This rotating half of a sealed hub motor carries the tyre, the magnets and the outer bearing of a delivery robot's wheel; 1,200 are needed a year. Measured along the axle from the tyre's middle, outward positive, the tyre's bead sits at 152 mm diameter from −23 to 23; a magnet ring of 135.9 mm lies from −16 to 9; a 6203 bearing (17 × 40 × 12) from 9 to 21; a cover with a 135.94 mm spigot closes the inner end at −23, with six M4 screws on a 144 mm circle; two brake discs with 48 mm hexagon bores lie from 9.5 to 13.7, in a brake that ends at 15.5; and a 104 mm cap on a central M5 lands at 29. It passes 25 Nm and, off a kerb, 2.5 kN, in rain and salt, and must let a jig guide the stator in against the magnets' pull.

Rim, magnet can and bearing seat must run true to each other, so I make them one A356 casting and turn the seats. At 1,200 a year a permanent die pays.

The can is 8 mm thick between the 136 mm bore and the 152 mm rim. The magnet ring is bonded, since aluminium grows away from a steel press fit when hot. Only the outer flange is mine, 4 mm high and thick. The cover forms the other, so a tyre slides on from the inner end.

The dish is 5 mm thick with six ribs, which end 1 mm above the brake. Six cast flats on the bearing's boss, 47.4 mm across at their root, drive the discs and leave at least 3.5 mm of wall round the seat.

Three M4 threads through the dish take the jig and are closed with screws afterwards. A 96 mm ring outside gives the chuck its hold, and the cap hides it.

The part in FreeCAD (millimetres):

```python
"""Hub shell. Rim, magnet can and outer bearing seat in one casting. Three threads in its dish take the jig that leads the stator in; screws with sealing thread lock close them and the cap's thread."""

import math
import FreeCAD as App
import Part
from FreeCAD import Vector

UP = Vector(0, 0, 1)
DOWN = Vector(0, 0, -1)
PITCH = {3: 0.5, 4: 0.7, 5: 0.8, 6: 1, 8: 1.25, 10: 1.5, 12: 1.75}  # ISO 261 coarse
LEAD_IN = 0.5
HOUSING_PRESS = 0.015
RIM_R, RIM_HALF, FLANGE_R, FLANGE_Z = 76, 23, 80, 27
CAN_R = 68
STACK = (-16, 9)
FLOOR_Z, DISH_Z, BOSS_R, SPIGOT_R, SPIGOT_Z = 19, 24, 26, 48, 31
HUB_BEARING, HUB_BEARINGS_Z = (17, 40, 12), (-27, 9)  # 6203
COVER_SCREWS = 6
COVER_SCREW_R = 72
RIBS = 6
RIB_H = 2.5
CAP_SEAT_Z = 29
DISH_SCREW_R = 61
DISH_SCREW_ANGLES = (0, 120, 240)
BRAKE_HEX = 47.4
GAP = 0.5


def polar(radius, angle, z=0):
    return Vector(radius * math.cos(math.radians(angle)), radius * math.sin(math.radians(angle)), z)


def tapped(d, depth, point, inward):
    """A blind thread, and the tap drill's hole three pitches further."""
    thread = Part.makeCylinder(d / 2, depth, point, inward)
    drill = Part.makeCylinder(round(d - PITCH[d], 1) / 2, depth + 3 * PITCH[d], point, inward)
    return thread.fuse(drill).removeSplitter()


def lathe_section(points):
    """The half section (radius, z) of a round piece."""
    corners = [Vector(r, 0, z) for r, z in points]
    return Part.Face(Part.makePolygon(corners + corners[:1]))


def hub_ribs(floor, height, reach):
    """Radial ribs with draft that stand on a floor, down from it if height is negative."""
    draft = abs(height) * math.tan(math.radians(5))
    sections = []
    for z, inset in ((floor, 0), (floor + height, draft)):
        x0, x1, y = BOSS_R - 3 + inset, reach - inset, 4.5 / 2 - inset
        sections.append(Part.makePolygon([Vector(x0, -y, z), Vector(x1, -y, z), Vector(x1, y, z), Vector(x0, y, z), Vector(x0, -y, z)]))
    rib = Part.makeLoft(sections, True, True)
    return [rib.rotated(Vector(0, 0, 0), UP, (i + 0.5) * 360 / RIBS) for i in range(RIBS)]


def boss_flats():
    """What six flats with draft take off the bearing's boss; they drive the brake's discs."""
    root = FLOOR_Z - RIB_H - GAP
    draft = 10 * math.tan(math.radians(1.5))
    sections = []
    for z, inset in ((root, 0), (root - 10, draft)):
        corner_r = (BRAKE_HEX / 2 - inset) / math.cos(math.radians(30))
        corners = [polar(corner_r, 60 * i, z) for i in range(6)]
        sections.append(Part.makePolygon(corners + corners[:1]))
    blank = Part.makeCylinder(BOSS_R + 2, 10, Vector(0, 0, root), DOWN)
    return blank.cut(Part.makeLoft(sections, True, True))


DISH_SCREWS = [polar(DISH_SCREW_R, angle, DISH_Z) for angle in DISH_SCREW_ANGLES]
SHELL_FACE = [(BOSS_R - 12, CAP_SEAT_Z), (BOSS_R - 4, CAP_SEAT_Z), (BOSS_R, DISH_Z), (SPIGOT_R - 7, DISH_Z), (SPIGOT_R - 6, SPIGOT_Z), (SPIGOT_R - 0.3, SPIGOT_Z), (SPIGOT_R, DISH_Z), (CAN_R, DISH_Z), (RIM_R - 2, FLANGE_Z)]
SHELL_ROOM = [(CAN_R - 2.5, STACK[1]), (CAN_R - 3, FLOOR_Z - 2), (CAN_R - 5, FLOOR_Z), (BOSS_R + 2.5, FLOOR_Z), (BOSS_R + 0.5, FLOOR_Z - 2), (BOSS_R, STACK[1])]
SHELL_RIM = [(RIM_R - LEAD_IN, -RIM_HALF), (RIM_R, LEAD_IN - RIM_HALF), (RIM_R, RIM_HALF), (FLANGE_R, RIM_HALF)]
SHELL_CAN = [(CAN_R + LEAD_IN, -RIM_HALF), (CAN_R, 1 - RIM_HALF), (CAN_R, STACK[1])]
HUB_SEAT_R = (HUB_BEARING[1] - HOUSING_PRESS) / 2  # for bearings with C3 play; retaining compound keeps their outer rings fast when the hub is hot
SHELL_SEAT_END = HUB_BEARINGS_Z[1] + HUB_BEARING[2]
SHELL_SEAT = [(HUB_SEAT_R + LEAD_IN, STACK[1]), (HUB_SEAT_R, STACK[1] + LEAD_IN), (HUB_SEAT_R, SHELL_SEAT_END), (17, SHELL_SEAT_END), (17, SHELL_SEAT_END + 1.5), (2.5, SHELL_SEAT_END + 1.5)]

section = lathe_section([(2.5, CAP_SEAT_Z), *SHELL_FACE, (FLANGE_R - 1, FLANGE_Z), (FLANGE_R, FLANGE_Z - 1), *SHELL_RIM[::-1], *SHELL_CAN, *SHELL_ROOM, *SHELL_SEAT])
shell = section.revolve(Vector(0, 0, 0), UP, 360)
shell = shell.fuse(hub_ribs(FLOOR_Z, -RIB_H, CAN_R)).removeSplitter()
shell = shell.cut(boss_flats())
for point in DISH_SCREWS:
    shell = shell.cut(Part.makeCylinder(2, DISH_Z - FLOOR_Z, point, DOWN))
for i in range(COVER_SCREWS):
    shell = shell.cut(tapped(4, 10, polar(COVER_SCREW_R, i * 360 / COVER_SCREWS, -RIM_HALF), UP))

result = shell.removeSplitter()
Part.show(result)
```
